An office chair's seat slides fore and aft on a plate that is fixed to the tilting steel channel below. Design that plate; 2,000 a year. Datum: the channel's centreline (x = 0) and the middle of the seat's travel (y = 0, forward positive).

- Channel web below: flat over x ±45 mm, from y = -233 to 115.
- The seat's steel guides leave a space 209 mm wide and 14.85 mm high. Plastic slides with 4 mm walls cap the plate's two long edges by 8 mm, and need 0.5 mm play at each side and 0.5 mm in height.
- Six screw heads, 13 mm across and 8 mm high, hang from the seat 4 mm above the plate, at x = ±66 in three rows 158.25 mm apart. The middle row travels from y = -31.75 to 31.75.
- The outer rows must stop the seat after 63.5 mm.
- Worst load: 1,700 N down on one long edge with 800 N up on the other.
- Indoor use.

The guides and slides set the section: 209 - 2 × 4.5 = 200 mm wide, and 14.85 - 8 - 0.5 = 6.35 mm thick. The stops set the length: 316.5 - 13 - 63.5 = 240 mm, so the outer screw heads meet the plate's own ends and no stop has to be added.

The middle heads reach 4 mm into the plate's thickness. Two slots 16 mm wide, with 63.5 mm between end centres, let them travel with 1.5 mm to spare a side. The weakest line runs along these slots, where 160 mm of plate is left. There 1,700 N × 38 mm gives 60 MPa, little for S355. Thickness matters more for stiffness: 3.42 mm plate would bend 6.4 times as far, nearly 0.6 mm at the edge, which is more than the slides' play.

Four slots of 60 × 18 mm at x = ±32 and y = ±75 lie over the flat web and leave room for a torch to weld inside them. The plate is a flat laser-cut blank, with no bends or machining, and is painted.

The part in OpenSCAD (millimetres):

```openscad
// Top plate.

$fn = 96;

HEAVY_PLATE = 6.35;
TOP_W = 200;
TOP_L = 240;
SLIDER_BOLT_X = 66;
DEPTH_PITCH = 12.7;
DEPTH_STEPS = 5;
DEPTH_TRAVEL = DEPTH_PITCH * DEPTH_STEPS;

// Slot along y, length over the round ends
module slot(length, diameter) {
    hull()
        for (y = [-1, 1])
            translate([0, y * (length - diameter) / 2])
                circle(d = diameter);
}

linear_extrude(HEAVY_PLATE)
    difference() {
        square([TOP_W, TOP_L], center = true);

        // weld slots
        for (x = [-32, 32], y = [-75, 75])
            translate([x, y])
                slot(60, 18);

        // room for the heads of the slider's middle screws
        for (x = [-SLIDER_BOLT_X, SLIDER_BOLT_X])
            translate([x, 0])
                slot(DEPTH_TRAVEL + 16, 16);
    }
```
